Grippers bolt to this end piece of a 5 kg robot arm by ISO 9409-1-50-4-M6, with the tool face 46 mm from the last joint's seam. Inward, it mates with a base that has a pocket of 73 mm diameter, its floor at 9.5 mm, eight M3 threads on a 64 mm circle from 22.5°, and a 3 mm dowel at 76° that stands 4 mm proud. A silicone light ring on the base's edge at 11 mm must be squeezed from 3.6 to 3 mm, and be lit by lamps on a 52 mm circuit board inside. Two M10 × 0.75 push buttons at 0° and 135° and an M8 × 1 socket at 225° face sideways, each with 11 mm of thread. The load's centre lies up to 80 mm beyond the face. The body is 78 mm across, sealed to IP54; 1,500 a year.

The standard fixes the outer face: four M6 on 50 mm, a 31.5 mm recess, a 6 mm dowel hole and a 63 mm rim. Behind it I need a room for the board and the backs of buttons and socket, so the piece is turned from 6061-T6 bar, hollowed to 54 mm, and milled from both faces and three sides.

The room stops 32.5 mm from the seam. That leaves 5.5 mm of floor under the recess, and keeps the M6 holes blind, so no dirt enters.

Eight M3 screws go in from the tool side, their heads sunk 12 mm. Their pockets cut into the 63 mm rim at eight places, which I accept to keep the body at 78 mm.

A shoulder at 14 mm squeezes the light ring to 3 mm. Eight windows, 10 mm wide, let the lamps shine through the spigot between the screws. Spot faces 2 mm deep give buttons and socket flat seats to seal on.

The part in build123d (millimetres):

```python
"""Tool flange."""

import math
from collections import namedtuple
from build123d import *

WIPER_GAP = 1.5
CORD, THIN_CORD, SQUEEZED = 1.5, 1, 0.8  # O-ring sections, and the share that their seats leave
LEAD = 0.5  # lead-in chamfer
SLIP = 0.04
DOWEL, DOWEL_LENGTH = 3, 8
SNUG = 0.03
CAP_LAP = 1.6
CARRIER = 3
SPACER = 4
MOTOR_HUB = 3
READER_HEIGHT = 7.5
TUBE_COLLAR_H = 1
BUSH = 2.6
PAIR_BORE, BUSH_WALL = 1.7, 1.1  # a bush has one bore for the supply and one for the data pair
PITCH = {2: 0.4, 2.5: 0.45, 3: 0.5, 4: 0.7, 6: 1, 8: 1, 10: 0.75, 20: 1.5}
CLEAR = {2: 2.4, 2.5: 2.9, 3: 3.4, 4: 4.5, 8: 9}


class JointSize:
    """One size of joint. z runs from the face that the output bolts to toward the cap; x points along the housing's branch."""

    def __init__(self, **sizes):
        vars(self).update(sizes)
        self.step = 360 / self.bolts
        self.wave_z = self.spline_top - 0.5 - self.wave_h
        self.seal_z = self.spline_top + 1
        self.front_z = self.seal_z + self.seal_h + 0.5
        self.stator_z = self.front_z + self.bearing_h + 0.5 + self.winding
        self.rear_z = self.stator_z + self.stack + self.winding + 0.5
        self.case_top = self.rear_z + 1.5
        self.plate_top = self.case_top + self.plate
        self.web_top = self.plate_top + self.web
        self.encoder_z = self.plate_top + self.brake_h + 0.5
        self.carrier_z = self.encoder_z + READER_HEIGHT
        self.ring_seat = self.encoder_z + MOTOR_HUB + 0.5 + TUBE_COLLAR_H
        self.pillar = round(self.carrier_z - self.plate_top)
        self.board_z = self.carrier_z + CARRIER + SPACER
        self.bush_z = self.board_z - 0.2 - BUSH
        self.top = self.length - self.ring_h
        self.cap_seat_d = self.lip_d + CAP_LAP + 2 * SQUEEZED * CORD
        self.wiper_seat_d = self.gear_d + 2 * WIPER_GAP
        self.bore = self.d - 2 * self.wall
        self.tube_bore = self.tube_d - 2
        self.bush_hole, self.tube_bearing_d = self.tube_bore - 0.4, self.tube_d + 6
        self.orings = {"output": (self.brim_d + 2, CORD), "gear": (self.flex_d + 2, THIN_CORD), "cap": (self.lip_d + 1, CORD)}
        self.nose_d, self.track_d, self.tail_d = self.shaft_d - 2, self.shaft_d - 1, self.shaft_d - 0.5
        self.flats, self.end_d = self.shaft_d - 1.8, self.shaft_d - 2.2
        self.reader_r = self.tube_d / 2 + 4
        self.guide_z = self.carrier_z + CARRIER - self.guide_pin
        self.supply_x, self.pair_x = (PAIR_BORE + BUSH_WALL) / 2, -(self.bundle + BUSH_WALL) / 2
        self.motor_angle = self.guide_angle + 270


SMALL = JointSize(
    name="Small", d=78, length=100, branch_z=54, face=48, crotch=(8, 3), cap_d=61, ring_h=3.4, cap_circle=69, cap_m=2, cap_screw=5,
    wall=4, skirt_bore=72, throat=50, flange=12, web=5, pilot=3, lip_d=61, lip_h=5.5,
    gear=14, gear_d=70, gear_h=16.5, bolt_circle=64, bolts=8, m=3, brim_d=48, flex_d=35, wave_h=6.5,  # size 14 hat-type gear unit
    spline_d=50, spline_top=23.5, spline_circle=44, spline_angle=22.5, case_d=57, plate_d=61, plate=5.5, screws=(25, 40, 10),
    web_circle=55, web_angles=(9.5, 83), web_pins=((27.5, 0), (27, 180)), torque_pin=10,
    stator_d=38, stack=12, winding=4, rotor_d=23, seat_d=19, shaft_bore=13, tube_d=12, tube_seat=11, tube_bearing=6701, bundle=3.1,
    bearing=6803, shaft_d=17, inner_ring=19.9, bearing_d=26, bearing_h=5, seal_d=22, seal_h=3,
    brake_d=42, brake_h=10, brake_circle=33, brake_m=2, brake_screw=12, brake_angle=105, reader_angle=270,
    guide_pin=32, guide_r=25, guide_angle=54, pillar_circle=52, pillar_angle=41, pillar_flats=4.5, board_m=2.5,
    deck=48, deck_r=10, notch=(20.5, 6), lead_slot=4, board_hole=10)
TOOL_BASE, LIGHT_RING, TOOL_BODY, TOOL_LENGTH = 11, 3, 39, 46
TOOL_SPIGOT_D, TOOL_SEAT, TOOL_ROOM_D, TOOL_ROOM = 73, 9.5, 54, 32.5
WINDOW = 10
TOOL_DOWEL_ANGLE = 76  # clocks the flange to the tool base
ISO_RIM, ISO_CIRCLE, ISO_RECESS, ISO_RECESS_DEPTH, ISO_THREAD = 63, 50, 31.5, 8, 6  # ISO 9409-1-50-4-M6
PORT_Z = 26.5
PORT_SEAT = 37
PORT_D = 13
BUTTON_THREAD, BUTTON_ANGLES = 10, (0, 135)
TOOL_SOCKET_THREAD, TOOL_SOCKET_ANGLE = 8, 225
UP = (Align.CENTER, Align.CENTER, Align.MIN)


def polar(radius, angle):
    return radius * math.cos(math.radians(angle)), radius * math.sin(math.radians(angle))


def circle(diameter, count, start=0):
    return [polar(diameter / 2, start + 360 * k / count) for k in range(count)]


def level(z, way=1):
    """The face at height z that looks up, or down."""
    return Plane((0, 0, z), (1, 0, 0), (0, 0, way))


def radial(radius, angle, z):
    """A face that looks away from the z axis."""
    return Plane((*polar(radius, angle), z), (0, 0, 1), (*polar(1, angle), 0))


def chamfered(profile):
    """Corners (diameter, z) or (diameter, z, chamfer) of a half section, as points (radius, z)."""
    corners = [Vector(p[0] / 2, p[1]) for p in profile]
    points = []
    for k, (p, here) in enumerate(zip(profile, corners)):
        sides = corners[k - 1], corners[(k + 1) % len(corners)]
        points += [here + (side - here).normalized() * p[2] for side in sides] if len(p) > 2 else [here]
    return [(p.X, p.Y) for p in points]


def section(profile):
    with BuildSketch(Plane.XZ) as sketch:
        Polygon(*chamfered(profile), align=None)
    return sketch.sketch


Holes = namedtuple("Holes", "face points d depth kind blind seat sink", defaults=("drill", False, None, None))


def drill_size(h):
    """Diameter and full depth of the drill that goes first."""
    if h.kind == "tap":
        return h.d - PITCH[h.d], h.depth + 2.5 * PITCH[h.d]
    return (h.d - 0.2, h.depth + 0.7) if h.kind == "ream" else (h.d, h.depth)


def drill(patterns):
    for h in patterns:
        profile = [(h.d, -h.depth), (h.d, 0), (0, 0)]
        if h.seat:
            profile[1:2] = [(h.d, -h.seat[1]), (h.seat[0], -h.seat[1]), (h.seat[0], 0)]
        if h.sink:
            profile[1:2] = [(h.d, (h.d - h.sink) / 2), (h.sink, 0)]
        core, depth = drill_size(h)
        point = [(0, -depth - core / 2 / math.tan(math.radians(70))), (core, -depth), (core, -h.depth)]
        cutter = Solid.revolve(section((point if h.blind else [(0, -h.depth)]) + profile).face(), 360, Axis.Z)
        with Locations(h.face), Locations(*h.points):
            add(cutter, mode=Mode.SUBTRACT)


def bolt_points(j):
    return circle(j.bolt_circle, j.bolts, j.step / 2)


TOOL_DOWEL = polar(SMALL.bolt_circle / 2, TOOL_DOWEL_ANGLE)


def tool_flange_profile():
    spigot, shoulder, rim = TOOL_SPIGOT_D - SLIP, TOOL_BASE + LIGHT_RING, ISO_RIM - 0.02
    return [(0, TOOL_SEAT), (spigot, TOOL_SEAT, 0.3), (spigot, shoulder), (SMALL.d, shoulder, 0.2), (SMALL.d, TOOL_BODY, 1), (rim, TOOL_BODY),
            (rim, TOOL_LENGTH, LEAD), (0, TOOL_LENGTH)]


TOOL_SCREW_SEAT = TOOL_SEAT + 24.5
PORTS = [(angle, BUTTON_THREAD) for angle in BUTTON_ANGLES] + [(TOOL_SOCKET_ANGLE, TOOL_SOCKET_THREAD)]


def tool_flange_holes():
    face, r = level(TOOL_LENGTH), SMALL.d / 2
    return [Holes(level(TOOL_SEAT, -1), [(TOOL_DOWEL[0], -TOOL_DOWEL[1])], DOWEL + SNUG, DOWEL_LENGTH / 2 + 0.5, "ream", True),
            Holes(face, circle(ISO_CIRCLE, 4, 45), ISO_THREAD, 8, "tap", True),
            Holes(face, [(ISO_CIRCLE / 2, 0)], ISO_THREAD, 7, "ream", True),
            Holes(face, bolt_points(SMALL), CLEAR[SMALL.m], TOOL_LENGTH - TOOL_SEAT, seat=(6, TOOL_LENGTH - TOOL_SCREW_SEAT)),
            *[Holes(radial(r, angle, PORT_Z), [(0, 0)], thread, r - TOOL_ROOM_D / 2 + 1, "tap", seat=(PORT_D, r - PORT_SEAT)) for angle, thread in PORTS]]


floor = TOOL_LENGTH - ISO_RECESS_DEPTH
with BuildPart() as flange:
    revolve(section(tool_flange_profile()), Axis.Z)
    Cylinder(TOOL_ROOM_D / 2, TOOL_ROOM, align=UP, mode=Mode.SUBTRACT)
    revolve(section([(0, floor), (ISO_RECESS, floor), (ISO_RECESS, TOOL_LENGTH - LEAD), (ISO_RECESS + 2 * LEAD, TOOL_LENGTH), (0, TOOL_LENGTH)]), Axis.Z, mode=Mode.SUBTRACT)
    with PolarLocations(SMALL.bolt_circle / 2, SMALL.bolts):  # windows from the lamps to the light ring
        Box(20, WINDOW, TOOL_BASE + LIGHT_RING - 0.5, align=UP, mode=Mode.SUBTRACT)
    drill(tool_flange_holes())

result = flange.part
```
